Four posts hold a panelboard's steel inner cover in front of its live parts, and earth it to the rails behind.

- Datum: axis of the post's lower screw, on the rail's face. The rail is flat from 20 mm inboard to 9.5 mm outboard, with a 10-32 hole at the datum. The screw head is 9.4 mm across.
- The cover's back lies 95.6 mm above the rail. Its screw, 10-32 thread-rolling, comes from the front 22.3 mm inboard of the datum. The cover is painted, and teeth under the screw's head cut through the paint.
- A moulded screen 82 mm high begins 18 mm inboard.
- The post must stand a 50 N push on the cover at that screw.
- The cover comes off for service with a screwdriver only, so nothing loose may be needed behind it.
- Indoor use; metal contact at both ends must stay bare.
- 16,000 a year, one shape for all four corners.

The two screws are 22.3 mm apart sideways, and a screen 82 mm high reaches in under the upper one. A Z shape gets round it: the foot lies on the rail, the web rises 10 mm inboard of the foot screw, and the head reaches over the screen. It is symmetrical across its 19 mm width, so turning it half round serves the other side.

At 16,000 a year a progressive die suits it. Galvanised sheet needs no paint, which keeps the post bare at both ends. The cover's paint lies between it and the post, so the earth path there runs through the screw: from its serrated head into the bare thread.

A 50 N push acts 12.3 mm from the web. At the web's weakest section, beside a 5 mm tooling hole, bending gives 50 x 12.3 / (14 x 2² / 6) = 66 MPa, well within what the 2 mm steel stands.

The head has a 4.4 mm hole with a collar drawn down 1.3 mm. That gives the thread-rolling screw 3.3 mm of metal, about four turns, and no loose nut. The foot's hole is 5.4 mm clear.

The part in OpenSCAD (millimetres):

```openscad
// Bracket. Z post between rail and dead front. Origin: under the screw in its foot.

$fn = 96;
eps = 0.01;

CLEAR_10 = 5.4;
PILOT_10 = 4.4;
COLLAR_H = 1.3;
TRIM_T = 2;
BOX_D = 146;
BOX_T = 1.5;
CLIP_T = 0.6;
BACK_Z = -TRIM_T - CLIP_T - BOX_D;
FRONT_T = 1.5;
FRONT_Z = -32;
FIX_X = 85.7;
RAIL_H = 18;
RAIL_Z = BACK_Z + BOX_T + RAIL_H;
BRACKET_T = 2;
BRACKET_W = 19;
BRACKET_WEB = 98;
BRACKET_SCREW_X = 108;
BRACKET_END = 7.5;
BRACKET_R = 2;
BRACKET_H = FRONT_Z - FRONT_T - RAIL_Z;
TOOLING_HOLE = 5;

BRACKET_NUT_X = FIX_X - BRACKET_SCREW_X;
WEB_X = BRACKET_WEB - BRACKET_SCREW_X;  // middle of the web


function arc(centre, r, from, to, steps = 24) =
    [for (i = [0:steps]) let (a = from + (to - from) * i / steps) centre + r * [cos(a), sin(a)]];


// Section of the sheet in x and z, each bend at an inner radius of t.
module folded(t) {
    inner = t;
    outer = 2 * t;
    foot_bend = [WEB_X + 1.5 * t, outer];
    head_bend = [WEB_X - 1.5 * t, BRACKET_H - outer];
    foot_end = BRACKET_END + eps;
    head_end = BRACKET_NUT_X - BRACKET_END - eps;

    polygon(concat(
        [[foot_end, 0]],
        arc(foot_bend, outer, 270, 180),
        arc(head_bend, inner, 0, 90),
        [[head_end, BRACKET_H - t], [head_end, BRACKET_H]],
        arc(head_bend, outer, 90, 0),
        arc(foot_bend, inner, 180, 270),
        [[foot_end, t]]
    ));
}


module oblong(x0, x1, y0, y1, r) {
    translate([x0 + r, y0 + r])
        offset(r = r)
            square([x1 - x0 - 2 * r, y1 - y0 - 2 * r]);
}


module pierce(d, x) {
    translate([x, 0, -1])
        cylinder(d = d, h = BRACKET_H + 2);
}


module bracket() {
    half = BRACKET_W / 2;

    difference() {
        union() {
            intersection() {
                rotate([90, 0, 0])
                    linear_extrude(BRACKET_W + 2 * eps, center = true)
                        folded(BRACKET_T);
                translate([0, 0, -1])
                    linear_extrude(BRACKET_H + 2)
                        oblong(BRACKET_NUT_X - BRACKET_END, BRACKET_END, -half, half, BRACKET_R);
            }

            // Collar drawn down from the underside of the head
            translate([BRACKET_NUT_X, 0, BRACKET_H - BRACKET_T - COLLAR_H])
                cylinder(d = PILOT_10 + BRACKET_T, h = COLLAR_H + eps);
        }

        pierce(CLEAR_10, 0);
        pierce(PILOT_10, BRACKET_NUT_X);

        // Tooling hole through the web
        translate([BRACKET_NUT_X, 0, BRACKET_H / 2])
            rotate([0, 90, 0])
                cylinder(d = TOOLING_HOLE, h = -BRACKET_NUT_X);
    }
}


bracket();
```
